A three-phase servo motor has a stator core 44 mm long, built up from sheets. Design the sheet.

1. The core is shrunk into a 120 mm aluminium bore with 0.1 mm of interference. The rotor inside is 77 mm across and needs 0.6 mm of air.
2. There are 12 teeth, each with its own coil: 38 turns of 0.95 mm wire. A winding needle needs a 2.6 mm lane between neighbouring coils.
3. Insulation takes 1.25 mm off every wall of a slot.
4. Each tooth carries 0.64 mWb. Keep the steel near or below 1.5 T. The field alternates at 167 Hz at rated speed.
5. A 3 mm pin runs into the core at a radius of 57.5 mm, on the middle line of a tooth.
6. The sheets must leave their tool as a firm pack, without glue or welding.
7. 870,000 sheets a year.

Flux sets the steel and wire sets the slot. A 10 mm tooth carries 0.64 mWb / (10 × 44 mm²) = 1.45 T. Half of that flux returns through the ring behind the slots, which is 5.2 mm at its thinnest: 1.4 T.

The slots reach from 41 to 53 mm from the axis along the tooth. Less insulation and half the lane, each coil side has about 48 mm², against 38 × 0.95² = 34 mm² of wire. The 3 mm slot mouth lets the needle in.

The sheet is 0.5 mm M400-50A, a common grade. Thinner sheet would lose less at 167 Hz, but more strokes would be needed for each core.

At 870,000 a year a progressive die is the clear choice. It half-shears six 2 mm pegs, 0.25 mm high, which press into the next sheet and lock the pack. They sit behind every second tooth. Every 88th sheet is pierced right through there instead, so that each 44 mm core parts from the next. The pin's hole lies behind one of the other teeth. The outside is 120.1 mm and the bore 78.2 mm.

The model, in build123d:

```python
"""Stator lamination."""

import math
from build123d import *

CORE_DRAFT = 2
SLOTS = 12
SHEET = 0.5
STATOR_D, STATOR_BORE, SHRINK_FIT = 120, 78.2, 0.1  # the frame is heated to 150 C to take the stack
PEG_D, PEG, PEG_FIT, STATOR_PEG_PCD = 2, 0.25, 0.02, 112  # half-sheared pegs lock each sheet to the next in the die
STATOR_PIN = (3, 20)
PIN_R = 57.5
PIN_ANGLE = 45
TOOTH_W, TOOTH_FROM, TOOTH_TO, SLOT_MOUTH = 10, 41, 53, 3
TOOTH_ANGLES = [15 + 360 / SLOTS * k for k in range(SLOTS)]


def polar(radius, angle):
    return radius * math.cos(math.radians(angle)), radius * math.sin(math.radians(angle))


def circle_of(pcd, angles, z=0):
    """Points on a pitch circle."""
    return [(*polar(pcd / 2, angle), z) for angle in angles]


def lean(depth, angle=CORE_DRAFT):
    return depth * math.tan(math.radians(angle))


def outline(points, plane=Plane.XY):
    """A closed sketch through (u, v) or (u, v, corner radius)."""
    clockwise = sum((b[0] - a[0]) * (b[1] + a[1]) for a, b in zip(points, [*points[1:], points[0]])) > 0
    with BuildSketch() as sketch:
        Polygon(*[p[:2] for p in (points[::-1] if clockwise else points)], align=None)
        for radius in sorted({p[2] for p in points if len(p) > 2}):
            fillet([sketch.vertices().sort_by_distance((*p[:2], 0))[0] for p in points if p[2:] == (radius,)], radius)
    return plane * sketch.face()


ON_BASE = (Align.CENTER, Align.CENTER, Align.MIN)


def across_slot(side):
    """The points of a slot's first side, mirrored to the next tooth and in reverse order."""
    return [(*polar(math.hypot(*p[:2]), 360 / SLOTS - math.degrees(math.atan2(p[1], p[0]))), *p[2:]) for p in reversed(side)]


def slot_outline():
    """The slot between the tooth on +x and the next one, out through its mouth."""
    half = 180 / SLOTS
    mouth = lambda u: (u, lean(u, half) - SLOT_MOUTH / 2 / math.cos(math.radians(half)))
    side = [mouth(STATOR_BORE / 2 - 3), mouth(TOOTH_FROM), (TOOTH_FROM, TOOTH_W / 2, 0.3), (TOOTH_TO, TOOTH_W / 2, 0.3)]
    return [*side, (TOOTH_TO, lean(TOOTH_TO, half)), *across_slot(side)]


STATOR_PEGS, PIN_TOOTH = circle_of(STATOR_PEG_PCD, range(0, 360, 60)), PIN_ANGLE - TOOTH_ANGLES[0]


def stator_section():
    with BuildSketch() as section:
        Circle((STATOR_D + SHRINK_FIT) / 2)
        Circle(STATOR_BORE / 2, mode=Mode.SUBTRACT)
        with PolarLocations(0, SLOTS):
            add(outline(slot_outline()), mode=Mode.SUBTRACT)
        with Locations(polar(PIN_R, PIN_TOOTH)):
            Circle(STATOR_PIN[0] / 2, mode=Mode.SUBTRACT)
    return section.sketch


section = stator_section()
pegs = STATOR_PEGS
last = False

with BuildPart() as lamination:
    extrude(section, SHEET)
    with Locations(pegs):
        Cylinder(PEG_D / 2, SHEET if last else PEG, align=ON_BASE, mode=Mode.SUBTRACT)
    if not last:
        with Locations([(x, y, SHEET) for x, y, _ in pegs]):
            Cylinder((PEG_D + PEG_FIT) / 2, PEG, align=ON_BASE)

result = lamination.part
```
